The temperature inside a cryopump is read by a diode, whose four thin leads leave the vacuum through a bought glass-sealed feedthrough. A port has to hold this feedthrough on the vessel. Datum: the outer face of the vessel's base plate.

- Base plate: 304, 12 mm thick, with a 20.1 mm hole. Permanent gas-tight joint.
- Feedthrough: M16 x 1.5 thread, reaching 11 mm from the underside of its hexagon. The first 3 mm are a 13.7 mm neck. The hexagon is 22 mm across flats and needs a full seat.
- Seal: FKM O-ring 13.5 x 2 mm on that neck, squeezed 20 to 28% from outside.
- The feedthrough can be replaced without cutting or welding.
- The leads run straight down into the vessel.
- 1e-7 mbar or lower inside, so no trapped gas. Room air outside.
- One per pump, 400 pumps a year.

Weld heat could crack the feedthrough's glass or spoil the seal face. The port is therefore a separate boss of 304, welded in first, and the feedthrough is screwed in cold.

It is turned and tapped. A 20 mm spigot fills the plate's hole, and a 30 mm head stands on the plate. The head is 11 mm high, which puts the O-ring's seat 8 mm above the plate, away from the weld. With its edge chamfered it still gives a 28 mm face, and the hexagon measures 25.4 mm over its corners.

The O-ring sits in a mouth 16.7 mm across and 3 mm deep. Round the 13.7 mm neck that leaves 1.5 mm for the 2 mm cord, a squeeze of 25%. A 0.6 mm chamfer leads the ring in without cutting it.

Below the mouth are 11 mm of thread for the 8 mm that the feedthrough uses. A 14.5 mm bore then runs right through. It passes the leads and lets gas out of the thread.

The part in CadQuery (millimetres):

```python
"""Sensor port."""

import cadquery as cq

M16F = (16, 1.5)
BASE_T = 12
SENSOR_H = 11
SENSOR_SPIGOT = 20
BOSS_MOUTH = 16.7
BOSS_DEPTH = 3
BOSS_TAP = 14
BOSS_LEAD = 0.6


def tap_drill(thread):
    return round(thread[0] - thread[1], 1)


result = (
    cq.Workplane("XY")
    .circle(30 / 2)
    .extrude(SENSOR_H)
    .union(cq.Workplane("XY").circle(SENSOR_SPIGOT / 2).extrude(-BASE_T))
    .faces(">Z").workplane(origin=(0, 0, 0)).hole(tap_drill(M16F))
    .faces(">Z").workplane(origin=(0, 0, 0)).hole(M16F[0], BOSS_TAP)
    .faces(">Z").workplane(origin=(0, 0, 0)).hole(BOSS_MOUTH, BOSS_DEPTH)
    .faces(">Z").edges(cq.selectors.RadiusNthSelector(-1)).chamfer(1)
    .faces(">Z").edges(cq.selectors.RadiusNthSelector(0)).chamfer(BOSS_LEAD)
)
```
